In a robot's wrist this piece holds the last motor, and joins the round nose to the tilting housing. Its datum is the housing's front face on the motor axis: M5 threads lie 22 mm to each side and 45 mm up and down, and 4 mm dowels 49 mm up and down. The motor comes from behind, with a 24.99 mm pilot 3 mm high, an O-ring of 28 mm bore in its flange's face, and four M4 screws on a 70 mm circle, at 45° to the upright, reaching 5 mm past the datum. The nose starts 9.5 mm ahead; it has a 60 mm bore, which also centres the reducer, and eight M4 threads on a 74 mm circle, the first 22.5° from the upright. The fork's faces are 87 mm apart. Bending reaches 65 N m, grease must stay in the nose, and 400 pieces are needed a year.

The motor drives a reducer that is centred in the nose, so the two pilots must run true to each other. I turn a 25 mm bore and a 59.99 mm spigot on one plate, which leaves 0.01 mm of play at each.

The blank is sawn from 6061-T6 flat bar, which is light and already close to size. It is 84 mm wide, so it passes the fork with 1.5 mm on each side, and 108 mm high to take screws and dowels.

The nose screws enter from behind. Of the 9.5 mm thickness, 4.5 mm sinks their heads and 5 mm remains to clamp. Under 65 N m the most loaded one sees about 4 × 65 / (8 × 0.074) = 440 N. The motor's threads are blind, so grease cannot pass them, the motor's own O-ring closes the bore against the plate's back, and an O-ring groove round the spigot seals the nose.

One dowel has a reamed hole and the other a slot 1 mm longer than the dowel, so the plate fits without matching.

The model, in CadQuery:

```python
"""Motor plate. The origin lies on the wrist's tilt axis (J5), 23.5 mm behind the housing's front face.
z points forward along the motor axis, x to the left and y up."""

import cadquery as cq

LEAD_IN = 0.5
CENTRED = 0.01
DOWEL_SLOT = (1, 0.02)  # where a first dowel or a pilot already sets the place, a dowel lies in a slot that is so much longer and wider than it
PITCH = {4: 0.7}
CLEARANCE = {4: 4.5, 5: 5.5}
COUNTERBORE = {4: 8}
THIN_CORD = 1.5
GROOVE = 2
SQUEEZED = 0.8  # what is left of a seal's thickness once it is fitted
NOSE_RING = 62
MOTOR_PILOT = 25
MOTOR_PCD = 70
MOTOR_SCREW = 4
WRIST_FRONT = 23.5
PLATE_HIGH = 108
PLATE_D = 124
PLATE_FRONT = 33
PLATE_SCREWS = (22, 45)
PLATE_DOWEL_Z = 49
NOSE_D = 84
NOSE_SCREWS_R = 37
NOSE_SCREWS_GRIP = 5
WAVE_D = 60  # size 17
DOWEL = 4
THREAD_DEPTH = 6.2

BOSS_FRONT = PLATE_FRONT + 3
BACK = cq.Workplane(cq.Plane(origin=(0, 0, WRIST_FRONT), xDir=(1, 0, 0), normal=(0, 0, -1)))
FRONT = cq.Workplane("XY", origin=(0, 0, PLATE_FRONT))

# the turned piece, with its edges chamfered
outer, boss, bore = PLATE_D / 2, (WAVE_D - CENTRED) / 2, MOTOR_PILOT / 2
plate = (
    cq.Workplane("XZ")
    .polyline([
        (bore + LEAD_IN, WRIST_FRONT),
        (outer - LEAD_IN, WRIST_FRONT),
        (outer, WRIST_FRONT + LEAD_IN),
        (outer, PLATE_FRONT - LEAD_IN),
        (outer - LEAD_IN, PLATE_FRONT),
        (boss, PLATE_FRONT),
        (boss, BOSS_FRONT - LEAD_IN),
        (boss - LEAD_IN, BOSS_FRONT),
        (bore + LEAD_IN, BOSS_FRONT),
        (bore, BOSS_FRONT - LEAD_IN),
        (bore, WRIST_FRONT + LEAD_IN),
    ])
    .close()
    .revolve(360, (0, 0, 0), (0, 1, 0))
    .intersect(cq.Workplane("XY").box(NOSE_D, PLATE_HIGH, 200))
)

# motor screws: tapped from behind, with the pilot hole's drill point
core = MOTOR_SCREW - PITCH[MOTOR_SCREW]
end = THREAD_DEPTH + 2 * PITCH[MOTOR_SCREW]
thread = (
    cq.Workplane("XZ")
    .polyline([
        (0, 0),
        (MOTOR_SCREW / 2, 0),
        (MOTOR_SCREW / 2, -THREAD_DEPTH),
        (core / 2, -THREAD_DEPTH),
        (core / 2, -end),
        (0, -end - 0.18 * core),
    ])
    .close()
    .revolve(360, (0, 0, 0), (0, 1, 0))
    .val()
)
plate = (
    plate.copyWorkplane(BACK)
    .polarArray(MOTOR_PCD / 2, 45, 360, 4)
    .cutEach(lambda loc: thread.moved(loc), True)
)

# plate screws
plate = (
    plate.copyWorkplane(FRONT)
    .rarray(2 * PLATE_SCREWS[0], 2 * PLATE_SCREWS[1], 2, 2)
    .hole(CLEARANCE[5])
)

# seal groove
groove_r = (NOSE_RING + THIN_CORD) / 2
plate = (
    plate.copyWorkplane(FRONT)
    .circle(groove_r + GROOVE / 2)
    .circle(groove_r - GROOVE / 2)
    .cutBlind(-SQUEEZED * THIN_CORD)
)

# nose screws, with their heads sunk from behind
plate = (
    plate.copyWorkplane(BACK)
    .polarArray(NOSE_SCREWS_R, 22.5, 360, 8)
    .cboreHole(CLEARANCE[4], COUNTERBORE[4], PLATE_FRONT - WRIST_FRONT - NOSE_SCREWS_GRIP)
)

# a reamed hole for the first dowel, and a slot for the second
plate = (
    plate.copyWorkplane(FRONT)
    .pushPoints([(0, PLATE_DOWEL_Z)])
    .hole(DOWEL)
    .copyWorkplane(FRONT)
    .pushPoints([(0, -PLATE_DOWEL_Z)])
    .slot2D(DOWEL + DOWEL_SLOT[0], DOWEL + DOWEL_SLOT[1], 90)
    .cutThruAll()
)

result = plate
```
